- This plate clamps a brake disc by spring force and is drawn off it by a magnet.
- Travel: 0.15 mm new, 0.25 mm worn, along the shaft.
- Magnet: inner pole 13 to 24 mm across, at about 0.9 T when it overcomes the springs; outer pole 33 to 46 mm.
- Springs: six, 159 N together, at 19.75 mm radius, 17 degrees each side of the sleeves.
- Sleeves: three, 4.5 mm across, at 20.25 mm radius, at 30, 150 and 270 degrees. They guide the plate and take its torque of 1.0 N m.
- Lining: ring 29 to 34 mm across, rubbing on the front face.
- Lead sleevings lie across the top, 18 mm above the axis, and must not be rubbed.
- Shaft 11.97 mm, housing bore 49 mm, dry air.
- 10,000 a year.

The plate has to carry flux, so it is low-carbon DC01. It is blanked with its notches, ground flat because its thickness enters the air gap, and nickel-plated against rust on the friction face.

Flux from the inner pole crosses the plate at 24 mm diameter. At 3.8 mm thick that ring has π × 24 × 3.8 = 287 mm², against 320 mm² of pole, so the steel works at about 1.0 T and has room for a stronger pull.

Three open notches, 4.65 mm wide, slide on the sleeves with 0.15 mm of play. Each takes 1,000 / 20.25 / 3 = 16 N. Their floors stop at 17.9 mm radius, outside the lining. Open notches rather than holes avoid a thin bridge at the rim.

The outside is 46 mm to cover the outer pole. The top is cut flat at 17.8 mm, 0.2 mm below the sleevings. A 13.5 mm bore clears the shaft.

CAD program (CadQuery, mm):

```python
"""Brake armature. Its three notches slide on the sleeves and carry all of the plate's torque."""

import math
import cadquery as cq

BRAKE_D = 46
BRAKE_PLATE_FLAT = 17.8
SLEEVE_PCD = 40.5
BRAKE_BOLTS = (30, 150, 270)
ARMATURE_T = 3.8
SLEEVE_D = 4.5
SLEEVE_PLAY = 0.15
ARMATURE_BORE = 13.5


def polar(radius, degrees):
    return radius * math.cos(math.radians(degrees)), radius * math.sin(math.radians(degrees))


def brake_outline(flat):
    """Round, with a flat on top for the leads."""
    x = math.sqrt((BRAKE_D / 2) ** 2 - flat**2)
    return (
        cq.Workplane("XY")
        .moveTo(-x, flat)
        .lineTo(x, flat)
        .threePointArc((0, -BRAKE_D / 2), (-x, flat))
        .close()
    )


notches = (
    cq.Workplane("XY")
    .polarArray(SLEEVE_PCD / 2 + SLEEVE_D / 2, BRAKE_BOLTS[0], 360, 3)
    .slot2D(2 * SLEEVE_D + SLEEVE_PLAY, SLEEVE_D + SLEEVE_PLAY)
    .extrude(ARMATURE_T)
)

armature = (
    brake_outline(BRAKE_PLATE_FLAT)
    .extrude(ARMATURE_T)
    .edges("|Z and >Y")
    .fillet(3)
    .cut(notches)
)
armature = (
    armature.edges("|Z")
    .filter(
        lambda e: any(
            math.dist((e.Center().x, e.Center().y), polar(BRAKE_D / 2, a)) < 0.6 * SLEEVE_D
            for a in BRAKE_BOLTS
        )
    )
    .fillet(1.5)
    .faces(">Z")
    .workplane(origin=(0, 0, 0))
    .hole(ARMATURE_BORE)
)

result = armature
```
